Turning this shaft by its knob raises and lowers a viscometer head weighing up to 16 N. Friction on the shaft must hold the head wherever it is left. Distances run along the shaft from the middle of the rack.
- Rack: module 0.6, 20°, 6 mm wide, pitch line 5.4 mm from the shaft's axis.
- Bearings: 6 mm bores, from 5.6 to 18 mm on the knob side and from 8.7 to 13.2 mm on the far side.
- Nylon washers, 6.4 × 12 mm, press on the shaft 4 mm to each side with 146 N. Friction coefficient 0.2.
- Fitting: the shaft enters from the knob side through a 13 mm bore. The near bearing is then slid over its end.
- Knob: plastic, with a 5.5 mm hole 13 mm deep, starting at 19 mm.
- A hand may force the knob with 2 N m against the end of travel.
- 1,500 a year.

A forced knob decides the material. 2,000 / 5.4 puts 370 N on one small tooth, and 370 / (6 × 0.6 × 0.31) gives about 330 MPa at its root. I use 42CrMo4, turned in one piece with the shaft, hobbed and nickel plated.

The rack's pitch line asks for 18 teeth. They are 12 mm over the tips and pass through the 13 mm bore. At 7 mm wide they cover the rack with 0.5 mm to spare on each side.

Tooth ends would cut the nylon washers. A plain 9 mm collar therefore stands 0.5 mm proud on both sides, and the washers run on that. It is smaller than the 9.3 mm tooth root, so the hob passes over it. The washers hold 2 × 146 × 0.2 × 3.9 = 228 N mm against the head's 16 × 5.4 = 86 N mm.

The journals are 5.92 mm. The knurled end is 5.6 mm, tight in the knob yet small enough for the near bearing to slide over. It is 12 mm long.

The part in build123d (millimetres):

```python
"""Pinion shaft."""

from math import acos, cos, pi, radians, sin, tan
from build123d import *

COLUMN_AT = (-14, 75)
MODULE, TEETH, BACKLASH = 0.6, 18, 0.06  # rack and pinion
PINION_R = MODULE * TEETH / 2
CARRIAGE_X = (-11, 28)
PINION_W = 8
JOURNAL_D = 6
TOOTH_W, BRAKE_D = 7, 9  # the friction washers run on smooth collars beside the teeth
KNOB_GAP = 8
KNURL_D = 5.6
KNURL_L = 12
ARM_X = -COLUMN_AT[0]


def turned(*outline):
    """Revolves an outline of (diameter, z) points into the part being built."""
    revolve(Face(Wire.make_polygon([(d / 2, 0, z) for d, z in outline])), Axis.Z)


d, tip, root, base = JOURNAL_D - 0.08, PINION_R + MODULE, PINION_R - 1.25 * MODULE, PINION_R * cos(radians(20))
knob, end = KNOB_GAP - CARRIAGE_X[0], 1 - ARM_X
involute = lambda r: tan(acos(base / r)) - acos(base / r)
half = lambda r: (pi * MODULE / 2 - BACKLASH) / 2 / PINION_R + involute(PINION_R) - involute(max(r, base))
flank = lambda r, side: (r * cos(half(r)), side * r * sin(half(r)))
with BuildPart() as shaft:
    turned((0, end), (d - 1, end), (d, end + 0.5), (d, knob - 1), (KNURL_D, knob), (KNURL_D, knob + KNURL_L - 0.5), (KNURL_D - 1, knob + KNURL_L), (0, knob + KNURL_L))
    with BuildSketch() as tooth:
        with BuildLine():
            ThreePointArc(flank(base, 1), flank((base + tip) / 2, 1), flank(tip, 1))
            Polyline(flank(base, 1), flank(root - 0.2, 1), (root - 0.2, 0))
            mirror(about=Plane.XZ)
            RadiusArc(flank(tip, 1), flank(tip, -1), tip)
        make_face()
        with PolarLocations(0, TEETH):
            add(tooth.sketch_local)
        Circle(root)
    extrude(amount=TOOTH_W / 2, both=True)
    Cylinder(BRAKE_D / 2, PINION_W)

result = shaft.part
```
